A desk cube shows that it is awake by one amber light in its front wall. This part closes the hole and spreads the light; 3,000 a year are needed.

Datum: the hole's axis, at the wall's inner face.
- The wall is 2.2 mm thick. The hole is 6.8 mm across at the outer face and 7.0 mm at the inner, before about 0.07 mm of paint on each surface.
- An amber LED shines from a board whose face lies 4.3 mm behind the wall's inner face.
- It goes in from behind, and a finger's push from outside must not drive it in.
- It may stand up to 1 mm proud of the front.
- No bright spot from the LED, and no tool mark on the visible end.

The light has to be spread within a few millimetres, so the part is moulded in amber diffusing polycarbonate, which also takes knocks.

The stem is 6.5 mm across at the front and 6.66 mm at the inner face. It follows the hole's taper and keeps a small gap after painting. Its end is a shallow dome that stands 0.6 mm proud.

Behind the wall a flange 10 mm across and 1.2 mm thick stops the lens from coming out forwards and gives a ring for adhesive, which holds it against a push from outside. The gate sits on this flange, out of sight.

A blind bore, 3.6 mm wide at the back, leaves 1.6 mm of plastic at the centre. It keeps the stem's wall and its end both near 1.6 mm, so that the visible end doesn't sink in moulding, and gives the LED room. But it also makes the plastic thinnest right in front of the LED: seen from the front, the ring round the bore is 3.4 to 3.8 mm deep. Whether the middle shows as a bright spot is open until a moulded sample is lit by its LED; if it does, the bore must be made shallower, and the end, which is then thicker than the stem's wall, must be checked for sinking on a new sample.

The part in CadQuery (millimetres):

```python
"""Lens."""

import math

import cadquery as cq

LIGHT_D = 6.5
LENS_CROWN = 0.6
FACE = 2.2
LENS_FLANGE_D, LENS_FLANGE_T, LENS_CORE_D = 10, 1.2, 3.6

r = LIGHT_D / 2
crown_r = (r**2 + LENS_CROWN**2) / (2 * LENS_CROWN)
half_angle = math.asin(r / crown_r) / 2
crown_mid = (
    crown_r * math.sin(half_angle),
    FACE + LENS_CROWN - crown_r * (1 - math.cos(half_angle)),
)

lens = (
    cq.Workplane("XZ")
    .moveTo(0, FACE - 1)
    .lineTo(LENS_CORE_D / 2 - 0.1, FACE - 1)
    .lineTo(LENS_CORE_D / 2, -LENS_FLANGE_T)
    .lineTo(LENS_FLANGE_D / 2, -LENS_FLANGE_T)
    .lineTo(LENS_FLANGE_D / 2 - 0.05, 0)
    .lineTo(r + 0.08, 0)
    .lineTo(r, FACE)
    .threePointArc(crown_mid, (0, FACE + LENS_CROWN))
    .close()
    .revolve(360, (0, 0, 0), (0, 1, 0))
)

result = lens
```
